On one side of a robot's shoulder an actuator lifts the arm and fixes its position along the axis. On the other side this stub steadies the arm. It passes no torque.

All positions run outward from the inner face of the arm's root plate. The plate is aluminium, 9.5 mm thick, bored 38, with four M5 threads on a 56 mm circle, reached from inside. A sealed 6206 bearing (30 × 62 × 16) sits in the fixed cheek from 12 to 28 mm. The cheek ends at 31 mm. Inside the plate there is 15 mm of room.

The stub turns through 80° at up to 45°/s. When the drive that swings the whole shoulder peaks, the bearing pushes on it with 3 kN across the axis. Tolerances along the axis must not load the bearing. Quantity: two a year. Dry, indoors.

Since the actuator locates the arm, this end has to slide. I turn the journal to 29.98 mm for the 30 mm bearing and stop its shoulder 1 mm short of the inner ring. The journal runs 1 mm past the bearing's far side, and that last millimetre is a chamfer that leads it into the ring.

A flange 70 across and 8 thick lies against the plate's inner face, with four 5.5 mm holes for M5 screws. A 37.94 mm collar centres it in the plate's bore, so the screws only clamp.

The material is C45, for a journal that stands up to sliding in the ring. Strength is no issue: 3 kN at the bearing's middle, 20 mm from the flange, gives 60 N·m. On the 38 mm collar that is about 11 MPa. All surfaces are round, so apart from the four holes it is lathe work.

The model, in build123d:

```python
"""Lift shaft. A stub that carries no torque.

z runs outward along its axis; the inner face of the root plate is at z = 45.
"""

import math
from build123d import *

CLEAR = {3: 3.4, 4: 4.5, 5: 5.5, 6: 6.6, 8: 9, 10: 11, 12: 13.5}
PILOT_PLAY = 0.06
LEAD_IN = 0.5


def circle_of(diameter, count, start=0):
    """Points evenly spaced on a bolt circle."""
    return [(diameter / 2 * math.cos(a), diameter / 2 * math.sin(a)) for a in (math.radians(start + 360 * k / count) for k in range(count))]


YOKE_GAP = 57
LIFT_BEARING = (30, 62, 16)
LIFT_FLOAT = 1
LIFT_COLLAR, LIFT_FLANGE, LIFT_FLANGE_T, LIFT_BOLTS = 38, 70, 8, circle_of(56, 4, 45)
ROOT_GAP = 45


def top(z):
    return Pos(0, 0, z)


def spots(frame, points):
    return [frame * Pos(*p) for p in points]


def outline(points, mode=Mode.ADD):
    """Sketches a polygon; a third number rounds that corner."""
    with BuildSketch() as shape:
        turning = sum(a[0] * b[1] - a[1] * b[0] for a, b in zip(points, [*points[1:], points[0]]))
        Polygon(*[p[:2] for p in (points if turning > 0 else points[::-1])], align=None)
        for x, y, *radius in points:
            if radius and radius[0]:
                fillet(shape.vertices().sort_by_distance((x, y, 0))[0], radius[0])
    add(shape.sketch, mode=mode)


def rod(frame, points, diameter, depth, mode=Mode.ADD):
    """Cylinders that run from the frame's face against its normal."""
    with Locations(*spots(frame, points)):
        Cylinder(diameter / 2, depth, align=(Align.CENTER, Align.CENTER, Align.MAX), mode=mode)


def drill(frame, points, diameter, depth):
    rod(frame, points, diameter, depth, Mode.SUBTRACT)


def chamfered(profile):
    """The corners of a turned profile (diameter, z); a third number chamfers that corner. Gives (radius, z)."""
    corners, out = [Vector(p[0] / 2, p[1]) for p in profile], []
    for k, p in enumerate(profile):
        ways = [(corners[n % len(corners)] - corners[k]).normalized() * p[2] for n in (k - 1, k + 1)] if len(p) > 2 else [Vector()]
        out += [((corners[k] + way).X, (corners[k] + way).Y) for way in ways]
    return out


def turned(profile, mode=Mode.ADD):
    """Revolves a profile about z."""
    with BuildSketch(Plane.XZ) as half:
        outline(chamfered(profile))
    revolve(half.sketch, Axis.Z, mode=mode)


LIFT_ROOT, LIFT_NOSE, LIFT_JOURNAL = ROOT_GAP - LIFT_FLANGE_T, YOKE_GAP + LIFT_BEARING[2], LIFT_BEARING[0] - 0.02
LIFT_SHAFT = [(0, LIFT_ROOT), (LIFT_FLANGE, LIFT_ROOT, LEAD_IN), (LIFT_FLANGE, ROOT_GAP, LEAD_IN), (LIFT_COLLAR - PILOT_PLAY, ROOT_GAP), (LIFT_COLLAR - PILOT_PLAY, YOKE_GAP - LIFT_FLOAT, LEAD_IN),
              (LIFT_JOURNAL, YOKE_GAP - LIFT_FLOAT), (LIFT_JOURNAL, LIFT_NOSE + 1, 1), (0, LIFT_NOSE + 1)]

with BuildPart() as part:
    turned(LIFT_SHAFT)
    drill(top(ROOT_GAP), LIFT_BOLTS, CLEAR[5], LIFT_FLANGE_T)

result = part.part
```
